Design the link next to the palm in a robot finger. Datum: its knuckle pin (2 mm), X to the tip, Y to the gripping side.

- Knuckle: 7.0 mm wide, out to X 3.5 and from Y −3.5 to 3.8, with a stop face at X −2.2 reaching to Y −8.9. Range 90°, ending on a palm face at Y 6.2. The finger's base, which bears that face, has a 5.8 mm wide tongue over the knuckle, out to X −0.3 and from Y 4.0 to 6.2.
- Next hinge: 2 mm pin at (43.5, 1.7), in a fork 7.5 mm wide. Range 90°.
- A 1 mm closing cord (66 N) leaves a 5 mm pulley at (−17, 3.6) and goes on to an opening at X 50 to 55, Y 6.2 to 9.3. It must give 0.6 N m at the open knuckle.
- A second cord, up to 160 N, is anchored here and wraps the next hinge at 3.75 mm radius.
- Springs: one from (−12.4, −18.6), 1.33 N when open, must beat 6.4 N mm of finger weight; one runs to (38.6, −3.0).
- 10 N may push backward at X 84.
- Neighbouring fingers stand 21.9 mm apart or more. A soft pad covers the grip side.

Quantity: 800 a year.

The closing cord settles this link: 0.6 N m from 66 N needs an arm of at least 9.1 mm. A ball bearing at (9.3, 8.3) lifts the cord to 9.5 mm from the knuckle pin, and two more lead it low through the link to the next opening.

The body is sintered PA12, 16.5 mm wide at the knuckle. A 7.5 mm fork takes the knuckle, and its cheeks grip the pin. At the far end a 7.0 mm tongue runs on the next pin in a drilled hole. The second cord's knot sits in a pocket behind a 1.3 mm throat that passes the cord only.

The knuckle spring hooks on a pin at (1, −7.5). That gives it a 6.4 mm arm and 8.5 N mm when open. The lug round that pin is also the open stop, and takes 840 / 6.3 = 133 N. The flat end of the pulley block is the closed stop. From X 15 the grip side is cut back 1.9 mm for the pad.

CAD program (build123d, mm):

```python
"""First link."""

import functools
import math
from types import SimpleNamespace as Sizes
from build123d import *

PIN = 2.0
TIGHT = 1.95
FREE = 2.1
HOOK_HOLE = 0.95
LEAD_IN, TONGUE_EDGE = 0.3, 0.5  # chamfers: at each pin hole, and round each tongue that enters a fork
PULLEY_SLOT = 2.8
PULLEY_ROOM = 5.4
CORD_SLIT = 1.5
THROAT = 1.3
BESIDE = 1.05
KNOT_D = 3.2
COIL_ROOM, KNUCKLE_COIL_ROOM = 4.2, 4.6  # width of a curl spring's channel, and of a knuckle spring's notch and trough
PLAY, SNUG = 0.25, 0.15  # a side: where printed pieces move or drop in, and where they locate each other
FAR = 150  # beyond any piece, for cuts that go right through
BASE_TOP = -4.2
BASE_FRONT = 6.2
CLOSED_FACE = BASE_FRONT + 0.1  # the end of a first link's pulley block, which lies flat on the finger's base when the knuckle is fully bent
FINGER = Sizes(
    skin=[(-4, 8.25, -5.9, -0.8, 12.3, 2.8), (70, 7.0, -2.9, 1.9, 12.3, 2.6)],  # x, half width, back, crease, top, back bevel
    mid=(43.5, 1.7), last=(65.5, 1.7), tongue=3.5, hub=3.6, cheek=3.8, coupling=3.2,  # the last: floor of the coupling cord's groove at both hinges
    first_side=[(-3.7, -4.8, 1.5), (-3.7, 3.7, 3.6), (CLOSED_FACE, 3.7), (CLOSED_FACE, 13), (30.6, 13), (35.6, 8.2), (37.3, -0.3), (36.8, -1.2), (36.8, -7), (-1.2, -7)],
    first_tongue=[(35, -0.9), (35, 8), (41.3, 8, 1.5), (45.9, 4.2), (43.5, -0.9)],
    second_side=[(38.6, -6), (37.9, -1.4, 2), (40.5, 5.5, 3), (43, 7.4, 4), (50, 9.4, 2), (53.2, 13), (57.8, 13), (57.8, 5.5), (65.5, 5.5), (65.5, -2.1), (64.3, -2.1), (64.3, -6)],
    near_pocket=[(36, -1.1), (40.8, -1.1), (41.2, -2.2), (46, -2.2), (50, 1.2), (50, 14), (36, 14)],
    far_pocket=[(50, 1.2), (64.3, -2.1), (64.3, -6), (72, -6), (72, 14), (55, 14), (55, 4.3), (50, 4.3)],
    floor_groove=[(59, -0.6), (64.6, -2.55), (64.6, -0.6)],
    wall=(50, 55), cord_hole=(6.2, 9.3),
    lobe=[(62.1, 2.6), (64.2, 11, 2.5), (67, 12, 4), (70.8, 12), (70.8, -2.75), (64.3, -3.1), (64.3, -1.5)], lobe_arc=(66.4, 8.3),
    flange=(70, 71.4), tip_half=6.9, tip_top=12,
    nail_plan=[(70, 6.9), (82, 6.8, 30), (92, 5.2, 4.4)], nail_back=[(70, 4.3), (82, 4.2, 30), (92, 3.4, 3)],
    nail_side=[(70, -2.85), (92, -1.5), (92, -0.6), (86, 2.9, 16), (70, 2.9)], nail_levels=(-2.9, 1.9, 2.9), floor=0.2,
    block=[(71, 0), (71, 8), (78, 8, 1.5), (86, 0)], block_half=3.7, rib=[(71, 7), (71, 11.9), (76.6, 11.9, 3.5), (76.6, 7)], rib_half=1.6,
    crossbar=(71.6, -1.4), knot=(72.8, 76.6), clamp=(79, -0.3),
    pad=[(71.4, 6.9, 11.9), (75, 6.87, 11.9), (78, 6.83, 11.6), (81, 6.7, 10.8), (84, 6.3, 9.1), (86.5, 5.7, 6.8), (88.5, 4.9, 4.1), (90, 3.6, 1.2)],  # x, half width, top
    spring_pin=(13, -3.3), spot=3, spring_lug=(38.6, -3.0), channel=-1.1, slit=2.7)  # the last: where the floor of the pull cord's slit starts to rise
FINGER_PULLEYS = [(9.3, 8.3), (17.2, 6.4), (32.8, 6.0)]
FINGER_BLEND = 0.4
PAD_START, PAD_THICK, PAD_LEDGE = 15, 1.9, 0.3  # the ten silicone pads are bonded into their seats last
STOP_FACE, STOP_BACK = -2.2, -8.9  # the open finger's lug bears on the knuckle's stop on both sides of the spring
KNUCKLE_HUMP = [(STOP_FACE, STOP_BACK + 0.5, 2.8, 6.7), (1.5, STOP_BACK + 0.1, 2.8, 6.7), (15, -5, 4.2, 5.9)]  # x, back, half width there and at its foot
KNUCKLE_LUG = [(STOP_FACE, -4.6), (STOP_FACE, STOP_BACK, 0.4), (1.6, STOP_BACK, 2), (6.5, -4.6)]
KNUCKLE_SPRING_PIN = (1, -7.5)
PLAN = Plane((0, 0, 0), (1, 0, 0), (0, 1, 0))  # a digit seen from its pad
CUT, KEEP = Mode.SUBTRACT, Mode.INTERSECT
FOOTED = (Align.CENTER, Align.CENTER, Align.MIN)


def outline(corners, plane=Plane.XY):
    """A sketch through corners (x, y) or (x, y, radius)."""
    points, runs = [Vector(c[0], c[1]) for c in corners], []
    for k, (corner, here) in enumerate(zip(corners, points)):
        if len(corner) < 3 or not corner[2]:
            runs.append([here])
            continue
        back, on = (points[k - 1] - here).normalized(), (points[(k + 1) % len(points)] - here).normalized()
        half = math.radians(back.get_angle(on)) / 2
        leg, sag = corner[2] / math.tan(half), corner[2] / math.sin(half) - corner[2]
        runs.append([here + back * leg, here + (back + on).normalized() * sag, here + on * leg])
    edges = []
    for run, following in zip(runs, runs[1:] + runs[:1]):
        edges += [Edge.make_three_point_arc(*run)] if len(run) == 3 else []
        edges.append(Edge.make_line(run[-1], following[0]))
    return plane * Face(Wire(edges))


def slab(corners, low, high, plane=Plane.XY, mode=Mode.ADD):
    """Extrudes an outline from low to high along its plane's normal."""
    extrude(outline(corners, plane.offset(low)), high - low, plane.z_dir, mode=mode)


def block(xs, ys, zs, frame=Location(), mode=Mode.ADD, radius=0):
    slab([(xs[i], ys[j], radius) for i, j in ((0, 0), (1, 0), (1, 1), (0, 1))], *zs, Plane(frame), mode)


def barrel(at, d, low, high, plane=Plane.XY, mode=Mode.ADD):
    with Locations(plane.location * Pos(*at, low)):
        Cylinder(d / 2, high - low, align=FOOTED, mode=mode)


def hole(at, d, low=-FAR, high=FAR, plane=Plane.XY):
    barrel(at, d, low, high, plane, CUT)


def sink(at, level, side, d, wide, plane=Plane.XY):
    """A 90 degree countersink from d out to wide at that level, open toward side."""
    with Locations(plane.location * Pos(*at, level - side * (wide - d) / 2) * Rot(90 - 90 * side, 0, 0)):
        Cone(d / 2, wide / 2 + 0.2, (wide - d) / 2 + 0.2, align=FOOTED, mode=CUT)


def pin_bore(at, d, low, high, mouth=2.8, plane=Plane.XY):
    """A pin's hole with a lead-in at low and at high. Beyond them it opens to a mouth, on whose floor the press punch stops with the pin flush."""
    place, ends = plane.location * Pos(*at), []
    for level, out in ((low, -1), (high, 1)):
        ends.append([(d / 2, level - out * LEAD_IN), (d / 2 + LEAD_IN, level), (mouth / 2, level), (mouth / 2, level + out * 12), (0, level + out * 12)])
    revolve(outline(ends[0][::-1] + ends[1], Plane(place * Plane.XZ.location)), Axis(place.position, plane.z_dir), mode=CUT)


def pulley_nest(place, heading):
    """A pulley slides in from that heading against a round end, which centres it for its pin."""
    half = PULLEY_ROOM / 2
    slab(mirrored([(-half, half, half - 0.05), (12, half)]), *across(PULLEY_SLOT / 2), Plane(place * Rot(0, 0, heading)), CUT)


def mirrored(half):
    """A symmetric outline from its half on the +y side."""
    return half + [(c[0], -c[1], *c[2:]) for c in reversed(half)]


def across(half):
    return -half, half


def skin_row(digit, x):
    a, b = digit.skin
    return [p + (q - p) * (x - a[0]) / (b[0] - a[0]) for p, q in zip(a, b)]


def digit_section(x, half, back, crease, top, bevel):
    return outline(mirrored([(back, half - bevel, 0.8), (crease, half), (top, half, 0.85 * half)]), Plane.YZ.offset(x))


def digit_skin(digit):
    loft([digit_section(*row) for row in digit.skin], ruled=True)


def blend_end(link, low, high, radius):
    """Rounds the rim of a link's end, which lies between these two places along it."""
    boxes = {edge: edge.bounding_box() for edge in link.edges()}
    fillet([edge for edge, box in boxes.items() if low <= box.min.X and box.max.X <= high and box.size.X + box.size.Y > 0.001], radius)


def hinge_hole(digit, at):
    """Tight in both cheeks, with a lead-in at each mouth."""
    hole(at, TIGHT)
    for side in (-1, 1):
        sink(at, side * skin_row(digit, at[0])[1], side, TIGHT, PIN + 2 * LEAD_IN)


def hook_hole(at, spot_d):
    """For the 1 x 10 pin that a spring hooks on, with a spot face at each end."""
    pin_bore(at, HOOK_HOLE, *across(5), spot_d)


def tongue(side, half, pin=None, hub=0):
    """What goes between the cheeks of the next link, with a lead-in round both faces."""
    with BuildPart() as part:
        slab(side, *across(half))
        if pin:
            barrel(pin, 2 * hub, *across(half))
        faces = part.faces().sort_by(Axis.Z)
        chamfer(faces[0].edges() + faces[-1].edges(), TONGUE_EDGE)
    add(part.part)


def first_link_end(digit):
    """The slit tongue of the middle hinge, and the channel for the long spring."""
    (x, y), r = digit.mid, digit.coupling
    tongue(digit.first_tongue, digit.tongue, digit.mid, digit.hub)
    slab([(x - 8.5, digit.slit), (x, y + r), (x, y + 1.4), (FAR, y + 1.4), (FAR, 9.2), (x - 8.5, 9.2)], *across(CORD_SLIT / 2), mode=CUT)
    # The coupling cord rises from its knot through a closed throat and wraps a quarter of the hub, so that its arm stays the same.
    # The pocket takes the whole knot, clear of the spring and its lug
    roof = digit.channel + KNOT_D + SNUG
    throat = x - math.sqrt(r ** 2 - (roof - y) ** 2) - THROAT / 2
    slab([(throat - THROAT / 2, y - 1), (throat - THROAT / 2, 9.2), (FAR, 9.2), (FAR, y), (x, y), (x, y - 1)], BESIDE - THROAT / 2, BESIDE + THROAT / 2, mode=CUT)
    barrel(digit.mid, 2 * r, *across(2))
    hole((throat, -BESIDE), KNOT_D, digit.channel - 1, roof, PLAN)
    block((digit.spring_pin[0] - 2.6, FAR), (-FAR, digit.channel), across(COIL_ROOM / 2), mode=CUT)
    pin_bore(digit.mid, FREE, *across(digit.tongue))
    hook_hole(digit.spring_pin, digit.spot)


def pulley_window(at, heading=-90, mouth=2.8):
    """A pulley goes in from the spring channel, or from the link's end."""
    pulley_nest(Pos(*at), heading)
    pin_bore(at, TIGHT, *across(5), mouth)


@functools.cache
def pad_bed():
    """The first link under its pad: a ledge along each side and the rounded core."""
    with BuildPart() as bed:
        rows = [skin_row(FINGER, x) for x in (PAD_START - 6, FINGER.mid[0] + 4)]
        loft([outline(mirrored([(-12, 15), (crease + PAD_LEDGE, 15), (crease + PAD_LEDGE, half - PAD_THICK), (top - PAD_THICK, half - PAD_THICK, 0.85 * half - PAD_THICK)]), Plane.YZ.offset(x))
              for x, half, _, crease, top, _ in rows], ruled=True)
    return bed.part


@functools.cache
def first_link_blank():
    with BuildPart() as blank:
        digit_skin(FINGER)
        slab(FINGER.first_side, *across(12), mode=KEEP)
        blend_end(blank, -5, 8, FINGER_BLEND)
    return blank.part


@functools.cache
def make_first_link():
    with BuildPart() as recess:
        block((PAD_START, FINGER.mid[0]), (-2, 14), across(12))
        add(pad_bed(), mode=CUT)
    gap = FINGER.tongue + PLAY
    with BuildPart() as link:
        add(first_link_blank())
        add(recess.part, mode=CUT)
        loft([outline(mirrored([(back, half, 1), (-3, foot)]), Plane.YZ.offset(x)) for x, back, half, foot in KNUCKLE_HUMP], ruled=True)
        slab(KNUCKLE_LUG, *across(5))
        slab([(-5, -10), (STOP_FACE, -10), (STOP_FACE, -4), (4, -4, 3.9), (4, 0), (6.5, 0), (6.5, -BASE_TOP), (-5, -BASE_TOP)], *across(gap), mode=CUT)  # fork round the knuckle and the base's tongue
        block((-5, KNUCKLE_SPRING_PIN[0] + 1.6), (-FAR, 0), across(KNUCKLE_COIL_ROOM / 2), mode=CUT)  # notch for the knuckle spring
        first_link_end(FINGER)
        block((6, FINGER_PULLEYS[2][0] + 2.4), (2.1, 9.2), across(CORD_SLIT / 2), mode=CUT)  # cord way
        block((6, PAD_START - 0.6), (8, 14), across(CORD_SLIT / 2), mode=CUT)
        for pulley, heading in zip(FINGER_PULLEYS, (180, -90, -90)):
            pulley_window(pulley, heading)
        hinge_hole(FINGER, (0, 0))
        hook_hole(KNUCKLE_SPRING_PIN, 2)
    return link.part


result = make_first_link()
```
